Design the shaft of a stepper that drives a belt at one end and an encoder at the other. Heights are from the pulley end, z = 0.

- Pulley: 8 mm bore, 19 mm long, from z = 0. Two M3 set screws at z = 3, 90 degrees apart.
- Bearings: two 10 x 8 mm wide, at z = 23 to 31 and 91.1 to 99.1.
- Rotor: two stacks with strong magnets, 12 mm bore with a flat 0.5 mm deep, together from z = 34 to 84. The flat sets their teeth in line. They are slid on from the pulley end and bonded.
- Code wheel: 5 mm bore, pushed on, its inner face at z = 109.7.
- Between rear bearing and code wheel the shaft passes the motor's end wall, z = 100.5 to 103.5, through a 7.7 mm hole, and the encoder board, z = 105.5 to 106.5, through a 7 mm hole.
- Cap: a 7 mm hole, outer face at z = 113.5. A setter must turn the shaft through it with a screwdriver.

The belt pulls 140 N at z = 12.5, and torque peaks at 1.2 N m. Volume: 10,000 a year.

Magnets sit right round this shaft, and magnetic steel would short part of their flux, so it is turned from non-magnetic 303 stainless. The seats are ground.

Diameters rise from the pulley end, 7.98, 10.004 and 11.97 mm, up to a 13.5 mm shoulder at z = 84. The rotor slides on from that end and stops there, with 0.03 mm left for the bonding compound. The shoulder's other side locates the rear bearing.

Bending is highest in the middle of the front bearing: 140 N x 14.5 mm / 98.3 mm³ = 21 MPa, reversing each turn. The step at z = 19 is worse, since it is thinner, has a sharp corner and carries the torque too: 140 N x 6.5 mm / 49.9 mm³ = 18 MPa of bending and 1,200 N mm / 99.8 mm³ = 12 MPa of shear, together equal to 27.7 MPa. Even if the corner trebles that to 83 MPa, it stays well below the roughly 240 MPa that 303 bears in reversed bending.

A long flat on the rotor seat lines up both stacks. Two short ones give the set screws a square seat. At the rear, a 6.2 mm shoulder sets the code wheel's height, and the 5.02 mm tail holds it by a light press. The tail ends 1 mm inside the cap with a slot 1 mm wide and 1.5 deep.

The part in OpenSCAD (millimetres):

```openscad
// Motor shaft.

$fn = 96;
eps = 0.01;

LEAD_IN = 0.5;  // chamfer at the pulley end; the rear journal also runs so far past its bearing
EDGE = 0.3;  // chamfer of the steps and of the tail's end
PLATE_T = 7.5;
SEAT_H = 25.5;  // height of the belt's housing
SEAT_BORE_DEPTH = 4;
PAD_H = 18.5;  // height of that housing where the motor sits on it
JOURNAL_D = 10;  // k5 seats for the two 6000 bearings
JOURNAL_FIT = 0.004;
LOCKNUT_THREAD_L = 6.5;
PULLEY_L = 19;
PULLEY_BORE_D = 8;
PULLEY_PLAY = 0.02;  // off the shaft
SET_SCREW_ANGLES = [0, 90];
FLAT_DEPTH = 0.5;  // depth of all three flats
FLAT_L = 6;  // length of the set screws' two
FRONT_BELL_L = 9;
STATOR_L = 55;
REAR_BELL_L = 17;
BELL_FLOOR = 3;
FRONT_SEAT_Z = 0.5;
BEARING_W = 8;
WAVE_H = 1.4;
ROTOR_HALF_L = 11;
ROTOR_MAGNET_T = 3;
ROTOR_BORE_D = 12;
ROTOR_STACKS = 2;  // each is two halves and a magnet; the two magnets face each other with like poles
ROTOR_GAP = 0.03;  // for retaining compound
ROTOR_STOP_D = 13.5;  // the stack is slid onto a flat and up to this shoulder
WHEEL_STOP_D = 6.2;  // shoulder of the code wheel
WHEEL_FIT = 0.02;  // interference of the code wheel
SHAFT_TAIL_D = 5;
SHAFT_SLOT_W = 1;
SHAFT_SLOT_DEPTH = 1.5;
SHAFT_SUNK = 1;
CAP_H = 10;
BOARD_T = 1;
BOARD_PAD_H = 2;
WHEEL_LIFT = 3.2;
BODY_Z = PLATE_T + SEAT_H;
THRUST_Z = BODY_Z - SEAT_BORE_DEPTH;
PULLEY_Z = THRUST_Z - LOCKNUT_THREAD_L - PULLEY_L;
MOTOR_Z = PLATE_T + PAD_H;
STATOR_Z = MOTOR_Z + FRONT_BELL_L;
REAR_Z = STATOR_Z + STATOR_L;
CAP_Z = REAR_Z + REAR_BELL_L;
ROTOR_STACK_L = 2 * ROTOR_HALF_L + ROTOR_MAGNET_T;
ROTOR_L = ROTOR_STACKS * ROTOR_STACK_L;
ROTOR_Z = STATOR_Z + (STATOR_L - ROTOR_L) / 2;
REAR_SEAT_DEPTH = REAR_BELL_L - BELL_FLOOR;
FRONT_BEARING_Z = MOTOR_Z + FRONT_SEAT_Z;
REAR_BEARING_Z = REAR_Z + REAR_SEAT_DEPTH - WAVE_H - BEARING_W;
BOARD_Z = CAP_Z + BOARD_PAD_H;
WHEEL_Z = BOARD_Z + BOARD_T + WHEEL_LIFT;
SHAFT_L = CAP_Z + CAP_H - SHAFT_SUNK - PULLEY_Z;

// A turned piece's half section from [diameter, height] corners.
module half_section(steps) {
    polygon([for (p = steps) [p[0] / 2, p[1]]]);
}

// A diameter from low to high with a chamfer at each end.
function ends(d, low, high, first = LEAD_IN, last = LEAD_IN) = concat(
    first > 0 ? [[d - 2 * first, low], [d, low + first]] : [[d, low]],
    last > 0 ? [[d, high - last], [d - 2 * last, high]] : [[d, high]]
);

// A solid of revolution inside an outside.
module turned(outside) {
    rotate_extrude()
        half_section(concat(
            [[0, outside[0][1]]],
            outside,
            [[0, outside[len(outside) - 1][1]]]
        ));
}

// Two flats for a pulley's set screws, from a shaft's end at height z.
module shaft_flats(z) {
    for (a = SET_SCREW_ANGLES)
        rotate([0, 0, a])
            translate([PULLEY_BORE_D / 2 - FLAT_DEPTH, -PULLEY_BORE_D / 2, z - eps])
                cube([PULLEY_BORE_D, PULLEY_BORE_D, FLAT_L + eps]);
}

SHAFT_STEPS = [
    for (z = [
        PULLEY_Z + PULLEY_L,
        FRONT_BEARING_Z + BEARING_W,
        ROTOR_Z + ROTOR_L,
        REAR_BEARING_Z,
        REAR_BEARING_Z + BEARING_W + LEAD_IN,
        WHEEL_Z
    ]) z - PULLEY_Z
];
SHAFT_DIAMETERS = [
    PULLEY_BORE_D - PULLEY_PLAY,
    JOURNAL_D + JOURNAL_FIT,
    ROTOR_BORE_D - ROTOR_GAP,
    ROTOR_STOP_D,
    JOURNAL_D + JOURNAL_FIT,
    WHEEL_STOP_D,
    SHAFT_TAIL_D + WHEEL_FIT
];
ROTOR_FLAT_R = (ROTOR_BORE_D - ROTOR_GAP) / 2 - FLAT_DEPTH;

function motor_shaft_outside() =
    let (d = SHAFT_DIAMETERS, z = SHAFT_STEPS)
    concat(
        ends(d[0], 0, z[0], last = 0),
        ends(d[1], z[0], z[1], EDGE, 0),
        ends(d[2], z[1], z[2], EDGE, 0),
        ends(d[3], z[2], z[3], 0, EDGE),
        ends(d[4], z[3], z[4], 0, EDGE),
        ends(d[5], z[4], z[5], 0, 0),
        ends(d[6], z[5], SHAFT_L, 0, EDGE)
    );

module shaft() {
    difference() {
        turned(motor_shaft_outside());
        shaft_flats(0);
        // lines up the rotor's stacks
        translate([-ROTOR_BORE_D / 2, ROTOR_FLAT_R, SHAFT_STEPS[2]])
            mirror([0, 0, 1])
                cube([ROTOR_BORE_D, ROTOR_BORE_D, SHAFT_STEPS[2] - SHAFT_STEPS[1] + eps]);
        // a screwdriver turns the drive here when the power is off
        translate([-SHAFT_TAIL_D, -SHAFT_SLOT_W / 2, SHAFT_L - SHAFT_SLOT_DEPTH])
            cube([2 * SHAFT_TAIL_D, SHAFT_SLOT_W, SHAFT_SLOT_DEPTH + eps]);
    }
}

shaft();
```
